Design the shelf under a drone's fuel tank; one in each of 150 aircraft a year.

The tank is 300 mm long, 90 wide and weighs 1.9 kg full. A belt 1.5 mm thick runs round its sides. Its rear end stands against the front face of the main frame, which is the datum, x forward.

- Main frame: 6 mm thick behind x = 0, with a slot 60.2 mm wide for the shelf.
- Two more frames support the shelf from below at x = 110 to 116 and 252 to 258. Their openings are 94.2 mm wide.
- Two 20 mm straps pass round tank and shelf, centred at x = 146 and 226.
- Load: 240 N downward on the shelf when the aircraft is jerked up, spread over the tank's length.
- Spilt petrol, damp, -15 to 40 °C. It should be as light as it can be.

Between the second and third frames the shelf spans 136 mm under 240 / 300 = 0.8 N/mm. That gives 0.8 x 136² / 8 = 1,850 N mm, and this span sets the thickness.

I laser-cut it from 4 mm birch plywood, with the face grain running fore and aft. It is 93 mm wide, as wide as the tank with its belt, and passes the frames' openings. A tab 60 mm wide and 6 mm long is glued into the main frame.

Four 56 mm holes at 72 mm pitch lighten it. At a hole 37 mm of width is left, so the stress is 1,850 / (37 x 4² / 6) = 19 MPa, which the plywood bears along its face grain, where it breaks at about 60 MPa. Across the grain three plies break at about 10 MPa, so the part mustn't be turned on the sheet. The 16 mm webs between the holes lie under most of each strap's width. It is to be varnished against petrol.

The part in FreeCAD (millimetres):

```python
"""Tank floor. x runs forward, and the front face of the main frame, the brief's datum, lies at x = 514; z runs up from the underside."""

import FreeCAD as App
import Part
from FreeCAD import Vector

PLY = 6
THIN_PLY = 4
MAIN_FRAME_X = 508
FLOOR_TAB = 60
TANK_SIZE = (300, 90, 95)
STRAP_T = 1.5
TANK_X = MAIN_FRAME_X + PLY + TANK_SIZE[0] / 2


def board_between(rear, front, width):
    return Part.makeBox(front - rear, width, THIN_PLY, Vector(rear, -width / 2, 0))


floor = board_between(MAIN_FRAME_X + PLY, TANK_X + TANK_SIZE[0] / 2, TANK_SIZE[1] + 2 * STRAP_T)
floor = floor.fuse(board_between(MAIN_FRAME_X, TANK_X, FLOOR_TAB)).removeSplitter()
holes = [Part.makeCylinder(28, THIN_PLY, Vector(TANK_X + (i - 1.5) * 72, 0, 0)) for i in range(4)]

result = floor.cut(holes)
Part.show(result)
```
